On a vacuum lifter, a small air manifold has to be fixed on top of a steel sleeve, 90 x 90 x 4 mm and 480 mm long, and this part is its seat. Measured from the sleeve's middle and axis, the manifold's 90 x 40 mm foot is centred 168 mm to the left and 26 mm to the front. Its two 4.5 mm screw holes are at 146 and 190 mm to the left, 13 mm to the front. An 80 mm beam slides through the sleeve with 1 mm to spare, so nothing may stick through into it. A crank plate stands on the sleeve with its face 29 mm left of the middle. The manifold weighs about 1 kg with its valves, and hoses tug at it. It is used in wet yards; 100 a year.

What matters here is a firm thread that keeps clear of the beam. A 4 mm plate of S235, laser cut and welded on the sleeve, puts the thread outside the sleeve's wall. Two M4 holes are tapped right through it, nearly six turns each. A screw that comes out a little long then ends within the sleeve's own wall, in a clearance hole, and does not scrape the beam.

The plate is 197 x 98 mm with 5 mm corners. It starts 9 mm from the crank plate, which leaves room for that plate's weld, and ends 5 mm short of the sleeve's end, so there is a ledge to weld on. At the back it overhangs the sleeve by 13 mm. It is zinc plated together with the welded sleeve.

The model, in CadQuery:

```python
"""Valve plate."""

import cadquery as cq

M4 = (4, 0.7, 3.3)
VALVE_PLATE_X, VALVE_PLATE_Y, VALVE_PLATE_T = (38, 235), (-40, 58), 4
MANIFOLD_AT = (-168, -26)
MANIFOLD_SCREWS = [(-22, 13), (22, 13)]
MANIFOLD_HOLES = [(MANIFOLD_AT[0] + x, MANIFOLD_AT[1] + y) for x, y in MANIFOLD_SCREWS]

plate = (
    cq.Workplane("XY")
    .center(-sum(VALVE_PLATE_X) / 2, sum(VALVE_PLATE_Y) / 2)
    .rect(VALVE_PLATE_X[1] - VALVE_PLATE_X[0], VALVE_PLATE_Y[1] - VALVE_PLATE_Y[0])
    .extrude(VALVE_PLATE_T)
    .edges("|Z")
    .fillet(5)
)
holes = cq.Workplane("XY").pushPoints(MANIFOLD_HOLES).circle(M4[0] / 2).extrude(VALVE_PLATE_T)

result = plate.cut(holes)
```
